A cleaning robot's right wheel sits behind a white side shell. We need the outer cover that dresses the wheel arch. Datum: x outward from the robot's centre plane, y forward, z up from the floor, in mm.

- The shell has three round sockets, 6.6 across, floors at x 163.5, at (y, z) = (-34, 110), (0, 118) and (58, 94). Screws of 2.9 x 9.5 come from inside through 2 mm floors.
- A row of air slots follows a smooth curve drawn toward (-77, 58), (-43, 116), (1, 142), (78, 108) and (135, 74). Slots must stay open outside that curve.
- The shell's side is curved, at about x 164 to 172 along the slots; the table HULL in the program gives its surface. The cover's rim lies against it.
- The bumper sweeps the space beyond x 175.2, ahead of y -32, from z 27 to 73. Ahead of about y 108 it curves inward.
- Stay inside x 186 and above z 27, so that door thresholds pass beneath.
- No fixings visible from outside; knocks from furniture of about 1 J.
- Needed: 3,000 a year.

A visible, curved cover that takes knocks suits ABS, injection moulded with a 2 mm wall. The mould opens sideways, along x, and the arch's edge slopes inward as it rises from the shell, which gives the draft.

The upper edge follows the slot curve, so the outer part of each slot stays open. Three bosses, 6.2 mm at their tips, stand in the shell's sockets. They place the cover and take the screws from inside. Each screw passes the 2 mm floor and bites 7.5 mm into its pilot, so no screw shows outside. The pilots run on to 9.5, 10.2 and 12.1 mm, until about 2 mm remain. At 8.1 mm, which is enough for the screws, the bosses would be solid for about 3 to 6 mm up to the cover's face, and would leave sink marks there. Their walls, about 2 mm thick as well, can still leave faint rings, which a fine texture on the outside hides.

A recess with its floor at x 174.7 makes way for the bumper: pushed fully sideways, the bumper reaches x 175.2, which leaves 0.5 mm. A floor at x 175.5 would stand 0.3 mm in its way. The recess starts at y -34, 2 mm behind the bumper's furthest travel, and has 0.4 mm of room above and below.

The rear part comes down to z 30, over the threshold height. A round raised boss, 88 mm across, faces out at x 181 where the bumper's recess leaves it standing. Its hollow starts at z 35, 2 mm above its lower edge. Started at z 44, it would leave the wall below 4 to 6 mm thick, not 2, which would sink on the visible side.

The model, in FreeCAD:

```python
"""Arch cover right."""

import math
import FreeCAD as App
import Part
from FreeCAD import Vector

THIN = 2.0
BOSS = 6.2
PILOT = 2.3

FLANK_Y = (-115, -85, -55, -28, -4, 25, 60, 92)
HULL = [
    (20, 20, -190, (166, 166, 166, 167, 168, 169, 170, 171), (172, 180), (123, 182, 20)),
    (60, 60, -190, (164, 165, 166, 167, 168, 169, 170, 171), (172, 180), (123, 182, 60)),
    (76, 76, -190, (163, 164, 165, 167, 168, 169, 170, 171), (172, 179), (123, 181, 76)),
    (87, 87, -189, (162, 163, 165, 167, 168, 169, 170, 170), (165, 174), (118, 178, 86)),
    (97, 97, -189, (161, 162, 164, 167, 168, 169, 169, 169), (155, 166), (114, 172, 95)),
    (108, 108, -189, (160, 161, 164, 167, 168, 169, 169, 165), (145, 157), (120, 160, 106)),
    (118, 118, -189, (159, 160, 163, 166, 168, 169, 168, 158), (138, 149), (121, 151, 117)),
    (125, 125, -189, (159, 159, 162, 166, 168, 169, 165, 152), (135, 144), (121, 147, 124)),
    (128, 128, -189, (159, 159, 161, 166, 168, 169, 163, 149), (134, 142), (120, 145, 127)),
    (131, 131, -186, (156, 157, 160, 165, 168, 168, 160, 147), (133, 141), (120, 144, 130)),
    (135, 135, -186, (155, 156, 159, 165, 168, 168, 157, 144), (131, 139), (120, 142, 134)),
    (145, 145, -185, (154, 155, 156, 162, 168, 163, 149, 138), (128, 135), (119, 138, 144)),
    (154, 154, -183, (153, 153, 153, 154, 157, 152, 143, 134), (126, 133), (118, 136, 153)),
    (165, 165, -180, (150, 150, 149, 148, 147, 144, 137, 130), (125, 131), (118, 134, 164)),
    (185, 185, -175, (144, 144, 143, 142, 140, 137, 132, 127), (123, 128), (116, 131, 184)),
    (225, 225, -163, (133, 133, 133, 132, 131, 129, 125, 121), (119, 122), (113, 125, 224)),
    (266, 262, -152, (124, 124, 124, 124, 124, 122, 119, 116), (115, 116), (110, 119, 261)),
    (296, 286, -144, (118, 118, 118, 118, 118, 117, 115, 113), (112, 112), (107, 116, 284)),
    (313, 303, -140, (113, 113, 113, 113, 113, 112, 110, 108), (107, 108), (103, 112, 300)),
    (326, 314, -138, (102, 102, 102, 102, 102, 101, 99, 97), (96, 104), (93, 108, 310)),
    (330, 317, -137, (85, 85, 85, 85, 85, 84, 82, 80), (79, 101), (78, 106, 313)),
    (331, 318, -136, (58, 58, 58, 58, 58, 58, 57, 56), (55, 101), (55, 106, 314)),
    (332, 319, -135, (28, 28, 28, 28, 28, 28, 28, 28), (28, 101), (28, 106, 315)),
]
ROOF_CREST = 15  # the roof falls forward from here
CHIN_Z = 73.5
ARCH = [(-75, 31), (-77, 58), (-63, 89), (-43, 116), (-22, 136), (1, 142), (39, 128), (78, 108), (110, 91), (135, 74)]  # (y, z)
ARCH_SCREWS = [(-34, 110), (0, 118), (58, 94)]
ARCH_SEAT = 161.5
ARCH_PILOTS = (9.5, 10.2, 12.1)  # each ends about 2 short of the outside, against sink marks
ARCH_Y = (-95, -60, -10, 50, 100, 150)
ARCH_SKIN = [(15, (171, 177, 180, 180, 179, 174)), (55, (171, 177, 180, 180, 179, 174)), (85, (170, 176, 179, 179, 177, 172)), (120, (166, 172, 176, 176, 173, 168)), (155, (162, 167, 171, 170, 167, 162))]
HUB_AT, HUB_D, HUB_X = (-10, 52), 88, 181
BUMPER_RECESS = 174.7  # pushed sideways, the bumper reaches in to 175.2
BUMPER_Z = (27, 73)
BUMPER_END = -28
BUMPER_TRAVEL = 4


def slope(degrees):
    return math.tan(math.radians(degrees))


def sketch(x, y0, y1, z0, z1, r):
    """A closed rectangle with round corners, across the x axis."""
    s = r * (1 - math.sqrt(0.5))
    runs = [
        [(y0, z0 + r), (y0 + s, z0 + s), (y0 + r, z0)],
        [(y1 - r, z0), (y1 - s, z0 + s), (y1, z0 + r)],
        [(y1, z1 - r), (y1 - s, z1 - s), (y1 - r, z1)],
        [(y0 + r, z1), (y0 + s, z1 - s), (y0, z1 - r)],
    ]
    runs = [[Vector(x, y, z) for y, z in run] for run in runs]
    edges = []
    for run, following in zip(runs, runs[1:] + runs[:1]):
        edges.append(Part.Arc(*run).toShape())
        edges.append(Part.LineSegment(run[-1], following[0]).toShape())
    return Part.Wire(edges)


def block(x0, x1, y0, y1, z0, z1):
    return Part.makeBox(x1 - x0, y1 - y0, z1 - z0, Vector(x0, y0, z0))


def rod(at, *profile):
    """A solid of revolution along x through (height, diameter)."""
    profile = [(profile[0][0], 0), *profile, (profile[-1][0], 0)]
    points = [Vector(h, at[0] + d / 2, at[1]) for h, d in profile]
    face = Part.Face(Part.makePolygon(points + points[:1]))
    return face.revolve(Vector(0, at[0], at[1]), Vector(1, 0, 0), 360)


def peg(at, root, tip, d=BOSS, draft=0.6):
    """A drafted round boss, d across at its tip."""
    return rod(at, (root, d + 2 * abs(tip - root) * slope(draft)), (tip, d))


def pilot(at, mouth, depth, d=PILOT):
    """A screw's tapered pilot hole with its lead-in, from mouth outward."""
    taper = depth * slope(0.6)
    return rod(at, (mouth - 0.2, d + 1), (mouth + 0.3, d + taper), (mouth + depth, d - taper))


def eased(points, passes=2):
    """A control polygon with its corners cut away to a smooth run of points."""
    for _ in range(passes):
        points = [points[0], *[a + (b - a) * t for a, b in zip(points, points[1:]) for t in (0.25, 0.75)][1:-1], points[-1]]
    return points


def skin(net, depth=0):
    """The smooth face over a net of control points, depth below the outside."""
    grid = [eased(list(column)) for column in zip(*[eased([Vector(*p) for p in row]) for row in net])]

    def sunk(i, j):
        along = grid[min(i + 2, len(grid) - 1)][j] - grid[max(i - 2, 0)][j]
        up = grid[i][min(j + 2, len(grid[0]) - 1)] - grid[i][max(j - 2, 0)]
        return grid[i][j] - along.cross(up).normalize() * depth

    points = [[sunk(i, j) for j in range(len(grid[0]))] for i in range(len(grid))]
    surface = Part.BSplineSurface()
    surface.approximate(Points=points, DegMin=3, DegMax=3, Continuity=2, Tolerance=0.25, ParamType="ChordLength")
    return surface.toShape()


def hull_net():
    net = []
    for z_rear, z_front, y_rear, widths, corner, edge in HULL:
        x, fall = widths[0], (z_front - z_rear) / (corner[1] - ROOF_CREST)
        rear = [(0.45 * x, y_rear + 0.5), (0.6 * x, y_rear + 1.5), (0.78 * x, y_rear + 7), (0.93 * x, y_rear + 0.45 * (FLANK_Y[0] - y_rear))]
        turn = min(corner[0] - edge[0] + 3, corner[1] - FLANK_Y[-1] - 3, 45) if corner[0] - edge[0] > 4 else 6
        front = [(corner[0] + 0.04 * turn, corner[1] - turn), (corner[0] - 0.2 * (corner[0] - edge[0]), corner[1] - 0.2 * turn + 1)]
        row = [(u, v, z_rear + fall * max(v - ROOF_CREST, 0)) for u, v in rear + list(zip(widths, FLANK_Y)) + front]
        net.append([*row, edge])
    return net


def split(feature, face):
    """The solids a face parts a feature into."""
    return feature.generalFuse([face])[0].Solids


def inboard(feature, face):
    """What a feature keeps on the robot's side of a skin."""
    return min(split(feature, face), key=lambda s: s.CenterOfMass.x)


def arch_skin(depth=0):
    return skin([[(x, y, z) for x, y in zip(widths, ARCH_Y)] for z, widths in ARCH_SKIN], depth)


def arch_body(w):
    """The arch cover's outside."""
    sections = []
    for x, inset in ((160, w), (171, w + 0.4), (184, w + 5)):
        line = eased([Vector(x, y, z) for y, z in ARCH], 3)
        ways = [(line[min(k + 1, len(line) - 1)] - line[max(k - 1, 0)]).normalize() for k in range(len(line))]
        points = [p + Vector(0, t.z, -t.y) * inset for p, t in zip(line[:-2:3] + line[-1:], ways[:-2:3] + ways[-1:])]
        top = Part.BSplineCurve()
        top.interpolate(points)
        a, b = points[0], points[-1]
        low = ARCH[0][1] - 1 + (x - 160) * slope(0.6) if not w else 20
        high = 62 - 2 * w + inset * 0.1
        foot = Part.makePolygon([b, Vector(x, b.y - 3, high), Vector(x, 34, high), Vector(x, 14 + 2 * w, low), Vector(x, a.y, low), a])
        sections.append(Part.Wire([top.toShape(), *foot.Edges]))
    body = inboard(Part.makeLoft(sections, True, True), arch_skin(w))
    hub = rod(HUB_AT, (172, HUB_D + 14 - 2 * w), (HUB_X - w, HUB_D - 2 * w)).common(block(160, 190, -100, 100, 33 + w, 120))
    outlines = []
    for x, grow in ((BUMPER_RECESS - w, 0.8 * w), (190, 0.8 * w + (190 - BUMPER_RECESS + w) * slope(20))):
        outlines.append(sketch(x, BUMPER_END - BUMPER_TRAVEL - 2 - grow, 200 + grow, BUMPER_Z[0] - 0.4 - grow, BUMPER_Z[1] + 0.4 + grow, 23.3 + grow))
    recess = Part.makeLoft(outlines, True, True)
    return body.fuse(hub).cut(recess)


def make_arch_cover_right():
    cover = arch_body(0).cut(arch_body(THIN))
    cover = cover.cut(block(160, 190, ARCH[-2][0], 150, 50, CHIN_Z + 0.1))  # before the split: the recess's inside would graze the shell's surface here
    cover = max(split(cover, skin(hull_net(), -0.05)), key=lambda s: s.CenterOfMass.x if s.Volume > 5000 else 0)
    middle = arch_skin(THIN / 2)
    cover = cover.multiFuse([inboard(peg(at, 185, ARCH_SEAT + THIN), middle) for at in ARCH_SCREWS])
    for at, depth in zip(ARCH_SCREWS, ARCH_PILOTS):
        cover = cover.cut(pilot(at, ARCH_SEAT + THIN, depth))
    return cover.removeSplitter()


result = make_arch_cover_right()
Part.show(result)
```
